- Carries a welding torch's mounting hub ahead of a robot's tool flange.
- Measured from the flange's face, outward.
- Tool flange: ISO 9409-1-40-4-M6, with a 25 mm recess 6 mm deep. Seven M6 threads and one 6 mm locating pin share a 40 mm circle at 45° steps. The pin stands 6 mm proud.
- Hub: rear face at 55 mm, 16 mm bore 17 mm deep, drawn on by a central M8 screw from the front. An M4 set screw at 65 mm, 90° round from the pin, stops it turning.
- Worst load: the wrist's peak torque of 43 N m, when the torch meets a fixture.
- The torch must return to the same place after removal.
- Spatter and heat from the arc.
- 1,000 off per year.

At 43 N m the shank can stay slim. A 22 mm round bar sees 32 × 43,000 / (π × 22³) ≈ 41 MPa, low for C45, and it leaves room for screw heads around it. Steel also gives the M8 thread in its end a firm hold. The piece is turned from bar and nickel plated against rust.

A spigot 5 mm long centres the stalk in the 6 mm recess, so the faces meet first. The reamed hole for the pin sets the angle.

The flange is 54 mm across and 9 mm thick. Seven 11 mm counterbores leave 4 mm under the heads, so short M6 × 12 screws get 8 mm of thread. The heads clear the shank by 4 mm.

In front, a 16 mm journal, 16 mm long, enters the hub's bore and stops 1 mm short of its floor. With its M8 thread it would see about 115 MPa if it took the whole 43 N m alone, which C45 still bears. A small flat at 65 mm takes the set screw.

The part in CadQuery (millimetres):

```python
"""Torch stalk."""

import math
import cadquery as cq

LEAD_IN = 0.5
PLAY = 0.02  # comes off every spigot and shaft that slides into its seat; the seats are gauged to H7
FLAT = 0.5  # depth of flats on shafts
TOOL_RECESS = 25
TOOL_DEPTH = 6
TOOL_CIRCLE = 40
TOOL_PIN = 6
STALK, STALK_FLANGE, STALK_WEB = 55, 9, 4

foot = 1 - TOOL_DEPTH
top = STALK + 16
spigot = (TOOL_RECESS - PLAY) / 2
flange = 54 / 2
stem = 22 / 2
hub = (16 - PLAY) / 2

part = (
    cq.Workplane("XZ")
    .polyline([
        (0, foot),
        (spigot - LEAD_IN, foot),
        (spigot, foot + LEAD_IN),
        (spigot, 0),
        (flange - LEAD_IN, 0),
        (flange, LEAD_IN),
        (flange, STALK_FLANGE - LEAD_IN),
        (flange - LEAD_IN, STALK_FLANGE),
        (stem, STALK_FLANGE),
        (stem, STALK - LEAD_IN),
        (stem - LEAD_IN, STALK),
        (hub, STALK),
        (hub, top - LEAD_IN),
        (hub - LEAD_IN, top),
        (0, top),
    ])
    .close()
    .revolve(360, (0, 0), (0, 1))
)

# flange holes and counterbores
flange_top = cq.Workplane("XY", origin=(0, 0, STALK_FLANGE))
part = (
    part.copyWorkplane(flange_top)
    .polarArray(TOOL_CIRCLE / 2, 135, 270, 7)
    .cboreHole(6.6, 11, STALK_FLANGE - STALK_WEB)
)

# pin hole
part = part.copyWorkplane(flange_top).pushPoints([(0, TOOL_CIRCLE / 2)]).hole(TOOL_PIN)

# hub thread
thread, core = 8 / 2, 6.8 / 2
thread_end = top - 16
drill_end = thread_end - 2.5 * 1.25
hub_thread = (
    cq.Workplane("XZ")
    .polyline([
        (0, drill_end - core * math.tan(math.radians(20))),
        (core, drill_end),
        (core, thread_end),
        (thread, thread_end),
        (thread, top),
        (0, top),
    ])
    .close()
    .revolve(360, (0, 0), (0, 1))
)
part = part.cut(hub_thread)

# hub flat
hub_flat = (
    cq.Workplane("XY")
    .box(FLAT + 0.5, 24, 7, centered=(False, True, True))
    .translate((16 / 2 - FLAT, 0, STALK + 10))
)
result = part.cut(hub_flat)
```
